Two upright plates flank the camera of a quadcopter, carry it on soft dampers and shield its lens in a crash. In side view (y rearward from the motors' midpoint, z up from the floor, mm) each stands between a lower deck from z = 8.8 to 12 and an upper one from 36 to 38, held apart by 24 mm posts and pulled together by screws; both decks have slots 2.1 wide and 5.05 long centred on y = -37.3, and notches open to the front from y = -44.3. The dampers want a 4.2 hole in 2 mm material at (-45.3, 31.7) and (-50.2, 16.5), a key must reach a 3.6 screw head at (-42.8, 24), and the level lens reaches y = -52.2. Landings load each plate with about 6 N; 600 a year.

The dampers and deck slots both ask for 2 mm, so I rout the plate from 2 mm glass-epoxy.

It has to stand without screws of its own. A tab and a front horn enter each deck, and the shoulders beside them are 24.08 mm apart. That is 0.08 mm more than the posts, so the deck screws clamp the plate instead of leaving it to rattle. A round cutter can't leave a sharp inside corner, so each root has a 0.6 mm relief and the decks seat flat on the shoulders.

The lower front reaches y = -56.6, ahead of the lens, so a flat obstacle meets it before the lens. The upper front stops near -52, so the guard is a sloping line past the lens and not a full hood. A 5.3 mm window lets the 3.6 mm screw head and its key through.

CAD program (build123d, mm):

```python
"""Camera plate. Flat: X is the craft's y and Y its z."""

import math
from build123d import *

DECK_Z, PLATE_T = 12, 3.2
PLATE_Z = DECK_Z - PLATE_T
STANDOFF_L = 24
TOP_Z, TOP_T = DECK_Z + STANDOFF_L, 2
CUTTER_R = 0.6  # least inside radius of the routed plates
GUARD_T = 2
GUARD_NIP = 0.04  # each shoulder stands so far beyond the standoffs, so that the frame screws clamp the cage
TAB_Y, TAB_L, HORN_Y, GUARD_REAR = -37.3, 5, -44.9, -32.3
PIVOT, ACCESS_D = (-42.8, 24), 5.3  # y, z of the camera's axis
DAMPERS = [(-45.3, 31.7), (-50.2, 16.5)]
DAMPER_NECK = 4.2


def outline(corners):
    """A face from corners (x, y, radius)."""
    points, bends = [Vector(c[:2]) for c in corners], []
    for before, point, after, (_, _, radius) in zip(points[-1:] + points, points, points[1:] + points[:1], corners):
        back, on = (before - point).normalized(), (after - point).normalized()
        half = math.radians(back.get_angle(on)) / 2
        bends.append([point + back * (radius / math.tan(half)), point + (back + on).normalized() * (radius / math.sin(half) - radius), point + on * (radius / math.tan(half))] if radius else [point])
    arcs = [Edge.make_three_point_arc(*bend) for bend in bends if len(bend) == 3]
    face = Face(Wire([*arcs, *[Edge.make_line(a[-1], b[0]) for a, b in zip(bends, bends[1:] + bends[:1])]]))
    return face if face.normal_at().Z > 0 else -face


rear, front, top = TAB_Y + TAB_L / 2, TAB_Y - TAB_L / 2, TOP_Z + TOP_T
low, high = DECK_Z - GUARD_NIP, TOP_Z + GUARD_NIP  # the shoulders
roots = [(rear, 1), (front, -1), (HORN_Y, 1)]
with BuildPart() as plate:
    with BuildSketch():
        add(outline([(GUARD_REAR, high, 0), (rear, high, 0), (rear, top, 0.3), (front, top, 0.3), (front, high, 0), (HORN_Y, high, 0), (HORN_Y, top, 0.3),
                     (-48.3, top, 3), (-50.7, 34.8, 6), (-51.7, 30.1, 0.5), (-50.2, 29.4, 0.8), (-51.8, 21, 1.5), (-55.5, 19.5, 1.5), (-56.9, 13, 5), (-54.4, PLATE_Z, 3),
                     (HORN_Y, PLATE_Z, 0.3), (HORN_Y, low, 0), (front, low, 0), (front, PLATE_Z, 0.3), (rear, PLATE_Z, 0.3), (rear, low, 0), (GUARD_REAR, low, 0),
                     (GUARD_REAR, 17.7, 1), (-37.6, 19.7, 1.2), (-37, 25, 2), (GUARD_REAR, 31, 2)]))
        with Locations(*[(y + way * CUTTER_R, z) for y, way in roots for z in (low, high)]):
            Circle(CUTTER_R, mode=Mode.SUBTRACT)  # reliefs, so that the decks seat on the shoulders
    extrude(amount=GUARD_T)
    with Locations(*DAMPERS):
        Hole(DAMPER_NECK / 2)
    with Locations(PIVOT):
        Hole(ACCESS_D / 2)

result = plate.part
```
